Inside a cabinet air conditioner, one steel wall parts two air streams. Behind it flows cabinet air at 35 °C, which we pay to cool. In front, room air leaves the condenser at about 47 °C. Insulate the rear face of that wall.

Measure x from the wall's centre and z from the unit's bottom, in mm, seen from the front.
- Frame lips stand at x ±209.8.
- The drain pan's rim is at z 415, and the roof's lower edge at z 1057.
- A block of putty round two pipes covers x 192.5 to 209.5, up to z 468.
- Two rubber grommets, 15.6 in diameter, stick out at x −163 and −138, z 432.

The insulation must stay put in moving, humid air, and must not need holes through the wall, which is airtight. It goes on before the wall is fitted. We build 2,000 units a year, with one in each.

Heat that crosses the wall is cooling lost. A sheet of insulating foam, 418 × 638 × 5 mm, covers the wall within its seals. Taking 0.04 W/m K for the foam, it passes at most 0.267 m² × 0.04 / 0.005 × 12 K ≈ 26 W.

The foam is self-adhesive, so no fastener pierces the wall. A steel-rule die cuts outline and openings together.

The edges keep just clear of what surrounds them: 0.8 mm from each lip, 1 mm from the roof and 3 mm from the pan's rim. Foam caught under the wall's edges would hold it off its seals.

At the lower right the corner is cut away, 21 mm wide and 53 mm high. That leaves 4.5 mm beside the putty and 3 mm above it, so the putty can stick to bare steel. Two 19 mm holes clear the grommets by 1.7 mm all round.

CAD program (FreeCAD, mm):

```python
"""Partition liner, seen from the front.

x = 0 on the wall's centre. y points up from the liner's lower edge, which lies at the brief's z 418.
z points forward: the sticky face, on the wall, is z = FOAM.
"""

import FreeCAD as App
import Part
from FreeCAD import Vector

FOAM = 5  # duct insulation
CHASSIS_H = 1077
ROOF_H = 20
PAN_RIM = 415
LINER_HALF = 209
LINER_Z = PAN_RIM + 3
LINER_H = CHASSIS_H - ROOF_H - LINER_Z - 1
NOTCH_W = 14
NOTCH_Z = 466
DUCT_GROMMETS = [(-163, 432), (-138, 432)]
DUCT_PIPE_X = 202
GROMMET_D = 17


def shifted(points, x, y):
    return [(u + x, v + y) for u, v in points]


liner = Part.makeBox(2 * LINER_HALF, LINER_H, FOAM, Vector(-LINER_HALF, 0, 0))

notch_h = NOTCH_Z - LINER_Z + FOAM
notch = Part.makeBox(2 * NOTCH_W, 2 * notch_h, FOAM, Vector(DUCT_PIPE_X - NOTCH_W, -notch_h, 0))
holes = [
    Part.makeCylinder((GROMMET_D + 2) / 2, FOAM, Vector(x, y, 0))
    for x, y in shifted(DUCT_GROMMETS, 0, -LINER_Z)
]
liner = liner.cut([notch] + holes).removeSplitter()

result = liner
Part.show(result)
```
